- The job: the visible working surface over a machine's base plate. Screws and tools get dropped on it, and it is wiped with solvent.
- Datum: centre line X0, machine front Y0, plate top Z0.
- Plate: 610 x 679 x 12, from Y3; its edges must be hidden. The shell below starts at Z-12, with faces at X±306.5, Y1.5 and Y683.5.
- Columns 16 x 138 at X±281, Y565 pass through, with leads outboard to X±299.
- A carriage moves through it, 142 wide over Y102 to Y582 and 126 wide over Y79 to Y605. Its buffers, 10 in diameter at X±44, reach Y69 and Y615. M6 screws with 10 mm heads at X±35, Y57/627 must stay reachable.
- A fixed cover, 149 wide from Y38 to Y680, hides that opening. Its blocks take M4 at X±55, Y45.5/672.5.
- Buttons with 16 mm necks at X280, Y64/98/132/170; strip, M3 at Y45/189; feeder, M5 at X-255, Y261/399.
- 200 a year.

Paint would chip under dropped screws, so the skin is brushed 304 stainless, 1 mm thick, laser-cut and bent. The plate underneath carries the load.

It measures 616 x 685 mm with a 13 mm rim on all four sides. That is the plate's 12 mm plus the sheet, so the plate's edge disappears and the rim ends where the shell begins. The front and rear rims run the full width, past the ends of the side rims. Small reliefs part the bends there. Side rims no longer than their bends would leave a 2 mm slot open below the reliefs at each corner, and the plate's edge would show through it at a slant. So below the reliefs the side rims run on by 1.5 mm at each end, which leaves a gap of 0.5 mm.

The main opening is 145 x 540 mm, which keeps its long edges 2 mm inside the fixed cover. A narrower part, 104 mm wide, runs on to 582 mm in length for the buffers and the screws at the ends. That keeps the sheet 1 mm clear of the screws' heads at each end, because the skin can shift 0.4 mm on its own screws. At 580 mm it would end right at the heads' rims, Y52 and Y632, and a head could catch under the sheet as it is undone. Each column hole is 29.5 x 139 mm: 0.5 mm clear at the column's inner face, front and back, with room outboard for the leads. The cut edges of the rim and the large openings are broken by 0.25 mm because hands pass over them.

CAD program (CadQuery, mm):

```python
"""Deck skin. X and Y are the brief's; Z0 is the skin's top face, 1 mm above the plate's top."""

import math

import cadquery as cq


def grid(xs, ys):
    return [(x, y) for x in xs for y in ys]


def both(offset, middle=0):
    return (middle - offset, middle + offset)


def shifted(points, dx, dy):
    return [(x + dx, y + dy) for x, y in points]


CLEAR = {3: 3.4, 4: 4.5, 5: 5.5, 6: 6.6, 8: 9, 10: 11}
COVER_HOLE = {3: 3.8, 4: 5}  # coarse clearance, for holes across a bend
SHELL_T, COVER_T = 1.5, 1  # every inside bend radius is one thickness
EDGE_BREAK = 0.25  # on the cut edges of the outer panels, brushed in the flat
WIDTH = 616
DEPTH = 685
DECK_RIM = 13
STRIP_X = 280
BUTTON_Y, STOP_Y, STRIP_SCREW_Y, BUTTON_HOLE = (64, 98, 132), 170, (45, 189), 16.3
TRAVEL = 400
CARRIAGE_HALF = 63
BUMPER = 10
RAIL_OFFSET = 44
TABLE_Y, Y_RANGE = 147, (-5, 395)
Y_MIDDLE = TABLE_Y + Y_RANGE[0] + TRAVEL / 2
CARRIAGE_EAR = (40, 71)
HANGER_X = 285
HANGER_WIDTH = 20
Y_BED_END = HANGER_X + HANGER_WIDTH / 2
STOP_HALF = TRAVEL / 2 + CARRIAGE_HALF + BUMPER
Y_COVER_WIDTH = 149
Y_COVER_Y = (38, 680)
END_BLOCK_PLAY = 0.5  # the bent cover slides over its blocks
END_BLOCK, END_BLOCK_SCREW_X = (Y_COVER_WIDTH - 2 * SHELL_T - END_BLOCK_PLAY, 12, 16.5), both(55)
END_BLOCK_Y = (Y_COVER_Y[0] + SHELL_T + END_BLOCK[1] / 2, Y_COVER_Y[1] - SHELL_T - END_BLOCK[1] / 2)
COLUMN_Y = 565
COLUMN_DEPTH = 138
BIT_Y = 330
PRESENTER_X = -255
SEAT_SCREW_Y = both(69)
SEAT_SCREWS = shifted(grid([0], SEAT_SCREW_Y), PRESENTER_X, BIT_Y)


def slab(x, y, z, radius=0):
    """A rectangle from x[0] to x[1] and y[0] to y[1], extruded from z[0] to z[1]."""
    body = (
        cq.Workplane("XY", origin=(sum(x) / 2, sum(y) / 2, min(z)))
        .rect(abs(x[1] - x[0]), abs(y[1] - y[0]))
        .extrude(abs(z[1] - z[0]))
    )
    return body.edges("|Z").fillet(radius) if radius else body


def drills(places, d, depth):
    return cq.Workplane("XY").pushPoints(places).circle(d / 2).extrude(-depth)


def flange(start, end, inward, way, height, t):
    """A square bend and its leg. start to end is the outside corner line; the parent face lies inward of it, the leg runs along way."""
    run = cq.Vector(end) - cq.Vector(start)
    plane = cq.Plane(start, inward, cq.Vector(inward).cross(cq.Vector(way)))
    outer = 2 * t - 2 * t * math.sqrt(0.5)
    inner = 2 * t - t * math.sqrt(0.5)
    return (
        cq.Workplane(plane)
        .moveTo(2 * t, 0)
        .threePointArc((outer, outer), (0, 2 * t))
        .lineTo(0, height)
        .lineTo(t, height)
        .lineTo(t, 2 * t)
        .threePointArc((inner, inner), (2 * t, t))
        .close()
        .extrude(run.dot(plane.zDir))
    )


def break_edges(panel, t, size):
    """Chamfers the cut edges that a panel has so far, on both faces, up to the bends' reliefs. Size 0 leaves it as the laser cuts it."""
    if not size:
        return panel
    solid, wedges = panel.val(), []
    for edge in solid.Edges():
        path = cq.Wire.assembleEdges([edge])
        corner = path.startPoint()
        a, b = (face.normalAt(corner) for face in edge.ancestors(solid, "Face").Faces())
        if abs(a.dot(b)) < 0.1 and edge.Length() > 3.01 * t:
            section = cq.Wire.makePolygon([corner, corner - a * size, corner - b * size], close=True)
            wedges.append(cq.Solid.sweep(section, [], path))
    return panel.newObject([solid.cut(*wedges).clean()])


DOWN = (0, 0, -1)
FORE = (0, -1, 0)
AFT = (0, 1, 0)
BEND = 2 * COVER_T
RELIEF = 1
edge_break = EDGE_BREAK

x, y, t = WIDTH / 2, DEPTH, COVER_T
inset = BEND + RELIEF
skin = (
    slab(both(x - BEND), (BEND, y - BEND), (-t, 0))
    .union(flange((inset - x, 0, 0), (x - inset, 0, 0), AFT, DOWN, DECK_RIM, t))
    .union(flange((inset - x, y, 0), (x - inset, y, 0), FORE, DOWN, DECK_RIM, t))
)
for side in (-1, 1):
    skin = (
        skin.union(flange((side * x, inset, 0), (side * x, y - inset, 0), (-side, 0, 0), DOWN, DECK_RIM, t))
        .union(slab((side * (x - t), side * x), (t + 0.5, y - t - 0.5), (-DECK_RIM, -inset)))  # below the reliefs the side rims run on, to 0.5 from the front and rear rims
        .cut(slab((side * (STOP_HALF - 0.5), side * (x - 6)), both(COLUMN_DEPTH / 2 + 0.5, COLUMN_Y), (-t, 0), 0.5))
    )
for edge in (0, y - t):  # the front and rear rims run past the ends of the side rims
    skin = skin.union(slab(both(x), (edge, edge + t), (-DECK_RIM, -inset)))
skin = skin.cut(slab(both(CARRIAGE_EAR[1] + 1.5), both(STOP_HALF - 3, Y_MIDDLE), (-t, 0), 2))  # lies wholly under the Y cover
skin = skin.cut(slab(both(RAIL_OFFSET + 8), both(Y_BED_END - 4, Y_MIDDLE), (-t, 0), 2))  # for the bumpers and the M6 screws at the ends, 1 clear of their heads
skin = break_edges(skin, t, edge_break)
skin = (
    skin.cut(drills(grid([STRIP_X], (*BUTTON_Y, STOP_Y)), BUTTON_HOLE, t))
    .cut(drills(grid([STRIP_X], STRIP_SCREW_Y), COVER_HOLE[3], t))
    .cut(drills(grid(END_BLOCK_SCREW_X, END_BLOCK_Y), COVER_HOLE[4], t))
    .cut(drills(SEAT_SCREWS, CLEAR[6], t))
)

result = skin
```
